An electrical cabinet on a crane-hung glass lifter must keep out rain and dust round its lid.

- The cabinet's opening is a bare sheet edge, 1.5 mm thick, 300 x 430 mm over its outside.
- The lid's flat inner face stops 3.5 mm from that edge, on fixed posts.
- The lid has a rim all round, 305 x 435 mm inside, with an inner bend radius of 1.5 mm where it meets the face.
- The seal stays on the lid when that is opened. Lid and cabinet may sit up to 1 mm out of line on their hinges.
- Two screws shut the lid.
- 60 a year.

Two screws can't press a hard seal evenly round 1.5 m of edge, so this is soft foam, glued to the lid. It must be closed-cell: open-cell foam, pressed as lightly as here, would soak up rain and let it through.

The sheet is 5 mm thick. The posts leave 3.5 mm, so the edge sinks in by 1.5 mm, or 30%. That is enough to take up small waves in the folded edge, and the posts keep the foam from being crushed.

The frame measures 302 x 432 mm outside. That is as far as the lid's face is flat: the bend to the rim starts there, and foam on the bend would lift. Inside it is 282 x 412 mm, which makes a strip 10 mm wide. The cabinet's edge meets it 1 mm from the outer side, with 7.5 mm to spare inward.

It is cut by laser in one piece, so there are no joints at the corners. At 60 a year a cutting die would not pay.

CAD program (build123d, mm):

```python
"""Lid gasket."""

from build123d import *

CABINET_W = 300
CABINET_H = 430
GASKET_T = 5
GASKET_W = 9
CUT = Mode.SUBTRACT


def block(xs, ys, zs, mode=Mode.ADD, r=0):
    """A box between two values on each axis, with its upright edges rounded by r."""
    with BuildSketch(Plane.XY.offset(min(zs))) as section:
        with Locations((sum(xs) / 2, sum(ys) / 2)):
            size = abs(xs[1] - xs[0]), abs(ys[1] - ys[0])
            RectangleRounded(*size, r) if r else Rectangle(*size)
    extrude(section.sketch, abs(zs[1] - zs[0]), mode=mode)


def both(size):
    return -size / 2, size / 2


with BuildPart() as gasket:
    block(both(CABINET_W + 2), both(CABINET_H + 2), (0, GASKET_T), r=2)
    block(both(CABINET_W - 2 * GASKET_W), both(CABINET_H - 2 * GASKET_W), (0, GASKET_T), CUT, r=3)

result = gasket.part
```
